To climb walls, a pool robot must weigh almost nothing under water, and each end of its hull has room for a piece of buoyancy that displaces at least 0.43 litre and keeps doing so at 5 m depth. With the hull's end wall as datum and heights from the pool floor, the room is 34 mm deep, 208 mm wide and runs from z = 97 to 190; two round pegs stand in it at z = 143, 60 mm to either side of the middle, 9 mm across at the foot and 22 mm long. An outer panel later covers it; 60,000 a year are needed.

Buoyancy that cannot leak should be solid, so this is closed-cell bead foam, fused in a shut mould. A hollow box would fill through its first crack.

A block of 196 x 84 x 30 mm uses most of the room and displaces about 0.48 litre, or 4.7 N of water. At 5 m depth the water presses on it with 0.5 bar, and it can spare a tenth of its volume. Polypropylene beads fused to about 60 g/l give way by some 1% in each direction, or 3% in volume, which leaves 0.47 litre; a soft packaging grade of 20 g/l could fall short. It stays clear of the room's edges all round, so it cannot rub on what moves below it. Corners of 6 mm and 1.5 degrees of draft let it leave the mould.

Two holes run right through at the pegs' pitch. They are 8 mm at the mouth for 9 mm pegs, and the foam's own squeeze holds the block without glue or screws. The block is the same either way up.

CAD program (CadQuery, mm):

```python
"""End float."""

import cadquery as cq

END_FLOAT = (196, 84, 30)
END_FLOAT_PEG_Y = 60
PEG_D = 9


def make_end_float():
    """Bead-foam float on two pegs of an end wall. Here z runs out from that wall and y is up; the origin lies on the wall midway between the pegs, 143 mm above the pool floor"""
    length, width, height = END_FLOAT
    foot = cq.Sketch().rect(length, width).vertices().fillet(6)
    block = cq.Workplane("XY").placeSketch(foot).extrude(height, taper=1.5)
    bores = (
        cq.Workplane("XY")
        .pushPoints([(-END_FLOAT_PEG_Y, 0), (END_FLOAT_PEG_Y, 0)])
        .circle((PEG_D - 1) / 2)
        .extrude(height, taper=1.5)
    )
    return block.cut(bores)


result = make_end_float()
```
